A drone's battery slides forward under the frame plate and plugs itself in. Two strips under that plate keep its top down and stop it; please design the strip.

Datum: the plate's underside, on the strip's centre line at the aircraft's middle, with y rearward. The battery's top is 4.5 mm below. When home, it reaches from y -123 to 146, and a rib on its front face, on the strip's line, stands out to y -124.2. It must stop there, before the connector bottoms, and the plug's end may rise by no more than 0.5 mm.

Button heads, 7.6 mm across and 2.2 mm high, hang from the plate: two on the centre line at y ±139.3, others 10.8 mm to one side at y ±66.3. The battery must never catch on them. The plate has 3.4 mm holes at y ±40 and ±127.5.

The stop takes 59 N. One shape for left and right, 400 a year.

The strip must stand lower than the screw heads yet leave the battery free to slide. I make it 3.2 mm thick, which is 1 mm below the heads and leaves 1.3 mm over the battery. That is too loose for the plug, so a land 0.8 mm lower lies over the battery's front end and cuts the gap to 0.5 mm. A slope leads onto the land, and a 1.5 mm ramp at the rear catches the battery as it enters.

At the front a toe reaches 11.2 mm below the plate and meets the rib at y -124.2, with almost 7 mm of overlap.

The width is 13.6 mm, because the heads beside it leave only 7 mm from the centre line. An 8.5 mm hole goes round the rear head on the line, and the strip ends 0.5 mm short of the front one. Four M3 threads take screws from above. The strip is symmetrical across its width, so it fits both sides. It is milled from 6061 flat bar and anodised.

The model, in CadQuery:

```python
"""Battery guide. Keeps the pack's top below the screw heads under the lower plate; its toe meets a rib of the case."""

import math
import cadquery as cq

ARM_SHIFT = 38  # the front and the rear pair of arms meet this far from the middle
ARM_ANGLE = 45
PITCH = {3: 0.5}
CLAMP_AT = (62, 121.3)
CLAMP_SCREW_Y = 22
BOX_FRONT = -123
BOX_RIB_H = 1.2
GUIDE_W, GUIDE_T, GUIDE_FRONT, GUIDE_REAR, GUIDE_RAMP, GUIDE_TOE_H = 13.6, 3.2, -135, 146, 1.5, 8  # strips over the pack, whose toes stop it
GUIDE_LAND_L, GUIDE_LAND_H = 8, 0.8  # the slot is 1.3 higher than the pack; a land over its front wall holds the plug to 0.5
GUIDE_SCREW_Y = (-127.5, -40, 40, 127.5)

# a guide lies round the head of the rearmost saddle screw
GUIDE_RELIEF_Y = ARM_SHIFT + CLAMP_AT[1] * math.sin(math.radians(ARM_ANGLE)) + CLAMP_SCREW_Y * math.cos(math.radians(ARM_ANGLE))
GUIDE_STOP_Y = BOX_FRONT - BOX_RIB_H
GUIDE_LAND_Y, GUIDE_LAND_Z = GUIDE_STOP_Y + GUIDE_LAND_L, -GUIDE_T - GUIDE_LAND_H

guide = (
    cq.Workplane("YZ")
    .polyline([
        (GUIDE_FRONT, 0),
        (GUIDE_FRONT, -GUIDE_T - GUIDE_TOE_H),
        (GUIDE_STOP_Y, -GUIDE_T - GUIDE_TOE_H),
        (GUIDE_STOP_Y, GUIDE_LAND_Z),
        (GUIDE_LAND_Y - GUIDE_LAND_H, GUIDE_LAND_Z),
        (GUIDE_LAND_Y, -GUIDE_T),
        (GUIDE_REAR - GUIDE_RAMP, -GUIDE_T),
        (GUIDE_REAR, GUIDE_RAMP - GUIDE_T),
        (GUIDE_REAR, 0),
    ])
    .close()
    .extrude(GUIDE_W / 2, both=True)
)

# threads stand at their major diameter
top = cq.Workplane("XY")
guide = (
    guide
    .copyWorkplane(top).pushPoints([(0, GUIDE_SCREW_Y[0])]).hole(3 - PITCH[3], 5 + 2 * PITCH[3])
    .copyWorkplane(top).pushPoints([(0, GUIDE_SCREW_Y[0])]).hole(3, 5)
    .copyWorkplane(top).pushPoints([(0, y) for y in GUIDE_SCREW_Y[1:]]).hole(3)
    .copyWorkplane(top).pushPoints([(0, GUIDE_RELIEF_Y)]).hole(8.5)
)

result = guide
```
